- End fitting of a carbon tail boom, which plugs into an aircraft's wing and is taken off for transport. Two per aircraft, 100 a year.
- Datum: the stop in the wing's socket, on the boom's axis; z runs aft.
- The socket's bore is 14.1 mm and runs 82 mm aft from the stop.
- The boom is a carbon tube, 14 mm outside and 12 inside. It begins at z = 30.
- An M4 locking screw enters from below at z = 22. Its tip ends 0.8 mm under the axis. Tightened to 1 N m, it pulls with about 1.2 kN.
- A 9.9 mm connector sits in the front end, 8 mm deep. Its key, on top, is 2.9 mm wide and 3 long.
- Two leads, each 2.2 mm thick, run from the connector into the boom.
- Tail loads press the front end sideways with 90 N.
- Metal must not touch carbon electrically.

The screw decides the inside. With a 10 mm bore for the connector, the wall is 2 mm thick: fewer than three turns of M4. I therefore leave a solid web 10 mm long, centred on the screw, which gives it about 5 mm of thread.

The leads still have to pass, so a 5 mm hole runs through the web, 2.3 mm above the axis. It clears the screw's tip by 0.6 mm.

The piece is turned from 6061-T6 and bored from both ends. The front is 14 mm across and 30 long, flush with the boom. Behind it a spigot of 11.9 mm reaches 22 mm into the tube for the bond. A 3 mm keyway, open at the front, sets the connector's angle.

Anodising all over insulates the aluminium from the carbon. The screw's mouth is countersunk to 5 mm, so that its tip finds the thread.

CAD program (CadQuery, mm):

```python
"""Boom ferrule. Bonded into the boom's front end. A keyway clocks the plug. The pin screws into a solid web and draws it against the socket's bore; the leads pass above its tip."""

import cadquery as cq

LOCK_D = 4
LOCK_SINK = 5
BOOM_D = 14
BOOM_BORE = 12
SOCKET_Y = 458
SOCKET_STOP = 20
BOOM_PLUG_D = 10
BOOM_PIN_Y = 500
FERRULE_Y, FERRULE, FERRULE_SPIGOT, PLUG_KEY = SOCKET_Y + SOCKET_STOP, 30, 22, 3
SPIGOT_D = BOOM_BORE - 0.1
FERRULE_WEB, FERRULE_WAY, FERRULE_WAY_UP = 10, 5, 2.3  # the solid web that the pin screws into, and the leads' way through it

FERRULE_WEB_Z = [BOOM_PIN_Y - FERRULE_Y + s * FERRULE_WEB / 2 for s in (-1, 1)]

r, spigot, bore, end, (front, back) = BOOM_D / 2, SPIGOT_D / 2, BOOM_PLUG_D / 2, FERRULE + FERRULE_SPIGOT, FERRULE_WEB_Z
FERRULE_HOLE = cq.Workplane("ZX", origin=(0, r, BOOM_PIN_Y - FERRULE_Y))
FERRULE_WAY_AT = cq.Workplane("XY", origin=(0, -FERRULE_WAY_UP, front))

ferrule = (
    cq.Workplane("XZ")
    .polyline([(0, front), (bore, front), (bore, 0), (r - 0.5, 0), (r, 0.5), (r, FERRULE), (spigot, FERRULE), (spigot, end - 0.3), (spigot - 0.3, end), (bore, end), (bore, back), (0, back)])
    .close()
    .revolve(360, (0, 0), (0, 1))
    .copyWorkplane(FERRULE_WAY_AT)
    .circle(FERRULE_WAY / 2)
    .cutBlind(FERRULE_WEB)
    .copyWorkplane(FERRULE_HOLE)
    .cskHole(LOCK_D, LOCK_SINK, 90, depth=r + FERRULE_WAY_UP)
    .copyWorkplane(cq.Workplane("XZ"))
    .slot2D(3 * PLUG_KEY, PLUG_KEY, 90)
    .cutBlind(r + 1)
)

result = ferrule
```
